A robot's body is an upside-down sheet trough, open below. This part ties its two side walls together at mid-length and carries the motor driver board. Take the walls' lower edge as z = 0 and the body's middle as x = y = 0. The walls' inner faces are at y = ±68.1 mm, with 3.4 mm screw holes at x = ±23.5, z = 9, reached from outside. These are bare sizes, and the walls are powder-coated too. Between its screw holes each wall has a vent, within x = ±14.2 and from z = 5.5 to 43.5, which must stay open. The board measures 70 mm along x and 110 mm along y, and stands on M3 posts at x = ±22, y = ±50. Motors begin at x = ±79. The part must drop out downward for service and, screw heads aside, stay above z = 0. The loads are the board's own weight and knocks from below. We need 20 a year, for dry indoor use.

I make a shallow channel from 1.9 mm aluminium 5052, laser-cut, folded and powder-coated. It is 62 mm long in x, well clear of the motors. Four ears, 16 mm wide and 15 mm high, stand against the walls. Their outer faces are 135.4 mm apart, which leaves 0.4 mm a side. An ear's coat and the wall's, 0.06 to 0.1 mm each, take 0.12 to 0.2 mm of that together. At least 0.2 mm a side is left for error in the folds, and the screws draw the walls in. A closer fit of 0.15 mm a side could be filled by the coats alone, and the part could jam on its way in.

The screws come from outside and nobody can hold a nut inside, so each ear has a 4.2 mm hole for an M3 clinch nut. The ears' free corners are rounded 2 mm.

The board's posts stand on two slots, 112 x 3.4 mm, instead of four holes. The board can then be shifted a little along y before its screws are tightened.

CAD program (build123d, mm):

```python
"""Bottom bracket."""

from build123d import *

SIDES = (-1, 1)
CLEAR_M3 = 3.4
SHEET, BEND_R = 1.9, 1.9
BEND_OUT = BEND_R + SHEET
SHELL_HALF = 70
SHELL_BOTTOM = 33
WALL_INSIDE = SHELL_HALF - SHEET
FLAP_HALF = WALL_INSIDE - BEND_OUT
CORNER_RELIEF = 1
CLINCH_HOLE = 4.2
BRACKET_HALF, EAR_WIDTH, EAR_HEIGHT, COAT_ROOM = 31, 16, 15, 0.4  # the room on each side takes two coats and the folds' error
EAR_OUTSIDE = WALL_INSIDE - COAT_ROOM
BRACKET_SCREW_X, WALL_HOLE_Z = 23.5, (42, 58, 74)
BRACKET_SLOT = (112, CLEAR_M3)
DRIVER_HOLES = [(a * 22, b * 50) for a in SIDES for b in SIDES]


def folded(points):
    """The section of a folded sheet whose outside runs through the points, turning right at each."""
    points = [Vector(*p) for p in points]
    normals = [(b - a).normalized().cross(Vector(0, 0, 1)) for a, b in zip(points, points[1:])]
    shifts = [normals[0], *((m + n) / (1 + m.dot(n)) for m, n in zip(normals, normals[1:])), normals[-1]]
    inside = [p + s * SHEET for p, s in zip(points, shifts)]
    with BuildSketch() as section:
        with BuildLine():
            FilletPolyline(*points, radius=BEND_OUT)
            FilletPolyline(*inside, radius=BEND_R)
            Line(points[0], inside[0])
            Line(points[-1], inside[-1])
        make_face()
    return section.sketch


def bracket_cutouts():
    """The notches between the ears, and the two long slots."""
    with BuildSketch() as cut:
        with Locations(*[(0, s * (FLAP_HALF - 2 * CORNER_RELIEF + EAR_HEIGHT)) for s in SIDES]):
            RectangleRounded(2 * (BRACKET_HALF - EAR_WIDTH), 2 * EAR_HEIGHT, 1.5)
        with Locations(*[(x, 0) for x, y in DRIVER_HOLES if y > 0]):
            SlotOverall(*BRACKET_SLOT, rotation=90)
    return cut.sketch


cutouts = bracket_cutouts()
channel = folded([(EAR_OUTSIDE, EAR_HEIGHT), (EAR_OUTSIDE, 0), (-EAR_OUTSIDE, 0), (-EAR_OUTSIDE, EAR_HEIGHT)])
with BuildPart() as bracket:
    extrude(Plane.YZ * channel, BRACKET_HALF, both=True)
    extrude(cutouts, EAR_HEIGHT, mode=Mode.SUBTRACT)
    fillet(bracket.edges().filter_by(Axis.Y).group_by(Axis.Z)[-1], 2)
    with BuildSketch(Plane.XZ):
        with Locations(*[(s * BRACKET_SCREW_X, WALL_HOLE_Z[0] - SHELL_BOTTOM) for s in SIDES]):
            Circle(CLINCH_HOLE / 2)
    extrude(amount=EAR_OUTSIDE, both=True, mode=Mode.SUBTRACT)

result = bracket.part
```
